Design the piece that closes the rear end of a drone's fuselage and carries its pusher motor's plate. The shell ends as a nearly round opening, 66 mm across outside, with a 1 mm wall. Measured from its axis, the motor plate is 64 mm across and held by four M3 screws on a 55 mm circle, at top, bottom and both sides. It brings 25 N of thrust forward and 0.85 N m of torque. A motor controller 30 mm wide, lying from 2 to 16 mm above the axis, must come out to the rear once the plate is off. A rubber lead sleeve in the plate has a lip on its front face, 14 mm across and 1.5 mm thick, centred 12.4 mm up and 12.4 mm to port; it must not work loose. It lives outdoors from -20 to 40 °C, and we build 60 a year.

The controller settles the opening. Its upper corners lie √(15² + 16²) = 21.9 mm from the axis, so a bore of 45 mm lets it out with 0.6 mm to spare. What remains is a ring, and at 60 a year I print it in PA12 powder, since a mould wouldn't pay.

A 14 mm spigot is bonded inside the shell, and a 2.7 mm flange covers the shell's edge flush with its outside. At the screws the spigot's wall is over 9 mm thick, which gives room for four M3 inserts in 4 mm holes, 9 mm deep. The load on them is small: 0.85 N m on four screws at 27.5 mm radius is 7.7 N each.

The sleeve's lip reaches 24.5 mm from the axis, past the bore's edge. A pocket 15 mm across and 1.8 mm deep takes it there and traps it behind the plate.

CAD program (build123d, mm):

```python
"""Firewall. The origin lies on the axis at the fuselage's nose, 1075 mm ahead of the shell's end; y runs aft, z up, and +x is port."""

import math
from bisect import bisect
from itertools import accumulate
from build123d import *

SIDES = (1, -1)  # upper and lower half of the section
CUT = Mode.SUBTRACT
SHELL = 1
BUTT = 0.3
BOND = 0.1  # glue round the spigot, at the shell's end
DRAFT = 3  # of the forming tools
POD_END = 1075
POD_ROWS = ((0, 0, 0, 0, 2, 2), (10, 25, 14, 14, 2.1, 2.1), (35, 45, 25, 28, 2.2, 2.2), (80, 64, 36, 44, 2.2, 2.3), (135, 75, 43, 56, 2.2, 2.5), (200, 80, 48, 66, 2.2, 2.9),
            (300, 84, 54, 74, 2.2, 3.6), (430, 85, 58, 78, 2.2, 4.6), (530, 83, 58, 80, 2.2, 4.6), (630, 74, 55, 72, 2.2, 4), (760, 56, 46, 55, 2.2, 3), (900, 41, 37, 40, 2.1, 2.3), (POD_END, 33, 33, 33, 2, 2))
FIREWALL_T = 3
FIREWALL_SPIGOT = 14
FIREWALL_BORE = 45
FIREWALL_PCD = 55
VENT_R = 17.5
GROMMET_LIP = (14, 1.5)


def barrel(d, span, at=(0, 0), axis="Z", mode=Mode.ADD):
    """A round boss or bore along an axis; at gives the other two coordinates."""
    mid = sum(span) / 2
    where, turn = {"X": ((mid, *at), (0, 90, 0)), "Y": ((at[0], mid, at[1]), (90, 0, 0)), "Z": ((*at, mid), (0, 0, 0))}[axis]
    with Locations(where):
        Cylinder(d / 2, abs(span[1] - span[0]), rotation=turn, mode=mode)


def glide(rows, t):
    """The row at t, on curves that pass through the given rows and never overshoot them."""
    rates = [[(v - u) / (b[0] - a[0]) for u, v in zip(a, b)] for a, b in zip(rows, rows[1:])]
    slopes = [rates[0], *([2 * p * q / (p + q) if p * q > 0 else 0 for p, q in zip(a, b)] for a, b in zip(rates, rates[1:])), rates[-1]]
    k = min(max(bisect([r[0] for r in rows], t) - 1, 0), len(rows) - 2)
    h = rows[k + 1][0] - rows[k][0]
    f = (t - rows[k][0]) / h
    return [(1 + 2 * f) * (1 - f) ** 2 * a + f * (1 - f) ** 2 * h * p + f * f * (3 - 2 * f) * b + f * f * (f - 1) * h * q for a, b, p, q in zip(rows[k], rows[k + 1], slopes[k], slopes[k + 1])]


def arch(y, half, base, high, fullness, draft=0):
    """Half a rounded section at station y, from +x over to -x; a negative high hangs below base."""
    lean = math.tan(math.radians(draft)) * abs(high)
    fine = []
    for k in range(401):
        c, rise = math.cos(k * math.pi / 400), abs(math.sin(k * math.pi / 400)) ** (2 / fullness) * (0 < k < 400)
        fine.append(Vector((half - lean * rise) * math.copysign(abs(c) ** (2 / fullness), c), y, base + high * rise))
    run = [0, *accumulate((b - a).length for a, b in zip(fine, fine[1:]))]
    spots = [(bisect(run, s := run[-1] * k / 16) - 1, s) for k in range(1, 16)]
    points = [fine[0], *(fine[i] + (fine[i + 1] - fine[i]) * ((s - run[i]) / (run[i + 1] - run[i])) for i, s in spots), fine[-1]]
    ways = [Vector(-lean, 0, up * high).normalized() * (run[-1] / 16) for up in (1, -1)]
    return Edge.make_spline(points, ways, parameters=list(range(17)), scale=False)


def pod_row(y, wall=0):
    """Station, half width, depth, height and fullness of the surface that lies wall inside the pod's."""
    table = [(math.sqrt(r[0]), *r[1:]) for r in POD_ROWS]
    row, ahead = (glide(table, math.sqrt(s))[1:] for s in (y, y + 0.01))
    slopes = [(b - a) / 0.01 for a, b in zip(row[:3], ahead)]
    shift = wall * math.sin(math.atan(sum(slopes) / 3))
    return (y + shift, *(v + m * shift - wall * math.hypot(1, m) for v, m in zip(row, slopes)), *row[3:])


def pod_arch(y, side, wall, at=None):
    y, half, depth, height, below, above = pod_row(y, wall)
    return arch(y if at is None else at, half, 0, height if side > 0 else -depth, above if side > 0 else below, DRAFT)


FIREWALL_SCREWS = [(FIREWALL_PCD / 2 * x, FIREWALL_PCD / 2 * y) for x, y in ((1, 0), (0, 1), (-1, 0), (0, -1))]

face, back = POD_END + BUTT, POD_END + FIREWALL_T
with BuildPart() as ring:
    for wall, y0, y1 in ((0, face, back), (SHELL + BOND, POD_END - FIREWALL_SPIGOT, face)):
        extrude(Face(Wire([pod_arch(POD_END, side, wall, at=y0) for side in SIDES])), y1 - y0, (0, 1, 0))
    barrel(FIREWALL_BORE, (0, back), axis="Y", mode=CUT)
    barrel(GROMMET_LIP[0] + 1, (back - GROMMET_LIP[1] - 0.3, back), (VENT_R / math.sqrt(2),) * 2, "Y", CUT)  # traps the grommet's lip
    for at in FIREWALL_SCREWS:
        barrel(4, (back - 9, back), at, "Y", CUT)  # M3 insert

result = ring.part
```
